A sheet-metal socket on a circuit board needs a piece that closes its underside and covers two openings in its side walls. Datum: x in from the mouth, y from the centre, z up from the sleeve's underside. The board is at z −0.25.

- Sleeve: 14.5 wide outside. Pin shoulders 1.8 x 0.25 pass down in its wall planes, four a side at 6.6 pitch, from x 18.2 (y −7.125) and x 15.8 (y 7.125).
- Wall openings to cover: x 42.4 to 44.6, up to z 6.8.
- Module latches drop through at x 8.5 to 11.5, y ±5.2, 1.8 wide, and pull forward with 45 N each, shared with the sleeve's floor.
- Spring tips dip below z 0 at x 42.4 to 43.8, within y ±6.1.
- Keep clear: collar up to x 6.6, connector from x 44.4, sleeve ears from x 59.3.
- Board holes 1.05: x 57.8 (y −7.375) and x 55.4 (y 7.375).
- A jig pin passes through 1 mm holes in the sleeve's walls at x 47.5, z 4.9.

200,000 are needed yearly.

The gap under the sleeve is 0.25 mm, so the plate is 0.25 sheet: half-hard stainless 304, which welds to a steel sleeve without plating. One progressive die pierces it, trims it and folds up the two cheeks.

Notches in the plate's rim fit round the pin shoulders with 0.025 mm of play, and so locate the base before welding. The latch slots match the module's. A further cut-out leaves room for the spring tips.

The cheeks rise outside the walls to z 8.4 and cover the openings, but for 0.8 x 2.4 mm at the relief. They are joined to the plate only at x 41.4 to 43.8, then run back to x 59.1 beside the connector. A 1 mm relief frees each cheek behind its bend.

Each cheek ends in a pin in its own plane, 2.2 long, with an eye 1.2 wide that is squeezed by the 1.05 hole. A 1 mm hole takes the jig pin.

CAD program (FreeCAD, mm):

```python
"""Base."""

import math

import FreeCAD as App
import Part
from FreeCAD import Vector

NEAR, FAR = -1, 1
PORT_PITCH = 14.25
SHEET, BEND_R = 0.25, 0.25  # sleeve and base
CORNER = BEND_R + SHEET
PORT_W = PORT_PITCH - SHEET  # microQSFP port, for a module of SFP width, 13.55; single cages stand 16 or more apart, for the spring fingers of their collars
WIDTH = PORT_W + 2 * SHEET
PLAY = 0.05  # where one sheet's edge meets another
POCKET_X = 42.4
POCKET_L = 2.2
POCKET_W = 12.6
STOP_X = 17.7
LATCH_X = STOP_X - 9.2
LATCH_Y, LATCH_L, LATCH_W = 5.2, 3, 1.8  # floor slots
NECK = 0.1
BASE_X, BASE_END, BASE_W = 7.1, 43.8, WIDTH - 2 * CORNER
RELIEF = 1  # notch that frees a cheek from its bend
CHEEK_X, CHEEK_END, CHEEK_TOP, NOTCH_TOP = 41.4, 59.1, 8.4, 2.4
CHEEK_Y = {NEAR: -WIDTH / 2 - SHEET, FAR: WIDTH / 2}  # where each cheek's sheet starts, along +y
HOLE_X, HOLE_Z, HOLE_D = 47.5, 4.9, 1  # through cheek and sleeve, for the pin of the welding jig
PIN_X, PIN_PITCH = 18.2, 6.6
PIN_LONG, PIN_W, PIN_TIP_W = 2.2, 0.9, 0.5
STAGGER = 2.4  # the far pins stand forward, so that a cage under the board has holes of its own
FIRST_PIN = {NEAR: PIN_X, FAR: PIN_X - STAGGER}
PINS = {side: [x + i * PIN_PITCH for i in range(4)] for side, x in FIRST_PIN.items()}
CHEEK_PIN = {side: x + 6 * PIN_PITCH for side, x in FIRST_PIN.items()}
SHOULDER_W = 1.8
PIN_ROOT_Z = CORNER + NECK
EYE_DEPTH, EYE_W, EYE_L, EYE_BEAM = 0.8, 1.2, 2.1, 0.3


def bend(side):
    """The strip that turns up from the plate's edge to a cheek."""
    y, z = WIDTH / 2 - BEND_R, BEND_R  # centre of the bend
    diagonal = math.sqrt(0.5)

    def point(y, z):
        return Vector(CHEEK_X, side * y, z)

    outline = [
        Part.LineSegment(point(BASE_W / 2, -SHEET), point(y, -SHEET)),
        Part.Arc(
            point(y, -SHEET),
            point(y + CORNER * diagonal, z - CORNER * diagonal),
            point(y + CORNER, z),
        ),
        Part.LineSegment(point(y + CORNER, z), point(y + BEND_R, z)),
        Part.Arc(
            point(y + BEND_R, z),
            point(y + BEND_R * diagonal, z - BEND_R * diagonal),
            point(y, 0),
        ),
        Part.LineSegment(point(y, 0), point(BASE_W / 2, 0)),
        Part.LineSegment(point(BASE_W / 2, 0), point(BASE_W / 2, -SHEET)),
    ]
    face = Part.Face(Part.Wire([curve.toShape() for curve in outline]))
    return face.extrude(Vector(BASE_END - CHEEK_X, 0, 0))


def pin(side, length):
    """An eye-of-the-needle pin, under a shoulder that seats on the board."""
    x, y = CHEEK_PIN[side], CHEEK_Y[side]

    def point(dx, dz):
        return Vector(x + dx, y, -SHEET + dz)

    def extrude(*curves):
        wire = Part.Wire([curve.toShape() for curve in curves])
        return Part.Face(wire).extrude(Vector(0, SHEET, 0))

    def ellipse(width, height):
        return Part.Ellipse(
            point(0, -EYE_DEPTH + height / 2),
            point(width / 2, -EYE_DEPTH),
            point(0, -EYE_DEPTH),
        )

    shoulder = Part.makeBox(SHOULDER_W, SHEET, SHEET + PIN_ROOT_Z, point(-SHOULDER_W / 2, 0))
    neck = Part.makeBox(PIN_W, SHEET, EYE_DEPTH / 2, point(-PIN_W / 2, -EYE_DEPTH / 2))
    r = PIN_TIP_W / 2
    tip = extrude(
        Part.LineSegment(point(-r, 0), point(-r, r - length)),
        Part.Arc(point(-r, r - length), point(0, -length), point(r, r - length)),
        Part.LineSegment(point(r, r - length), point(r, 0)),
        Part.LineSegment(point(r, 0), point(-r, 0)),
    )
    rim = extrude(ellipse(EYE_W, EYE_L))
    eye = extrude(ellipse(EYE_W - 2 * EYE_BEAM, EYE_L - 2 * EYE_BEAM))
    return shoulder.multiFuse([neck, tip, rim]).cut(eye)


def cheek(side):
    """A cheek above its bend, with its pin on a shoulder that seats on the board."""
    y = CHEEK_Y[side]
    notch = Part.makeBox(RELIEF, SHEET, NOTCH_TOP, Vector(BASE_END, y, 0))
    hole = Part.makeCylinder(HOLE_D / 2, SHEET, Vector(HOLE_X, y, HOLE_Z), Vector(0, 1, 0))
    sheet = Part.makeBox(
        CHEEK_END - CHEEK_X, SHEET, CHEEK_TOP - BEND_R, Vector(CHEEK_X, y, BEND_R)
    )
    top_corners = [
        edge
        for edge in sheet.Edges
        if edge.Length < 2 * SHEET and all(v.Z > CHEEK_TOP - 0.01 for v in edge.Vertexes)
    ]
    return sheet.makeFillet(CORNER, top_corners).cut(notch).cut(hole).fuse(pin(side, PIN_LONG))


def plate():
    """The base's plate, with a rim whose notches locate it on the shoulders of the sleeve's pins."""

    def floor(x, y, length, width):
        """A piece of the floor's sheet from x on, centred on y."""
        return Part.makeBox(length, width, SHEET, Vector(x, y - width / 2, -SHEET))

    rim = floor(BASE_X, 0, CHEEK_X - RELIEF - BASE_X, WIDTH)
    notch_l = SHOULDER_W + PLAY
    notches = [
        floor(x - notch_l / 2, side * WIDTH / 2, notch_l, 2 * SHEET + PLAY)
        for side, pins in PINS.items()
        for x in pins
    ]
    pocket = floor(POCKET_X, 0, POCKET_L, POCKET_W)
    latch_slots = [floor(LATCH_X, y, LATCH_L, LATCH_W) for y in (-LATCH_Y, LATCH_Y)]
    body = floor(BASE_X, 0, BASE_END - BASE_X, BASE_W).fuse(rim)
    for opening in notches + [pocket] + latch_slots:
        body = body.cut(opening)
    return body


base = plate()
for side in (NEAR, FAR):
    base = base.fuse(bend(side)).fuse(cheek(side))

result = base.removeSplitter()
Part.show(result)
```
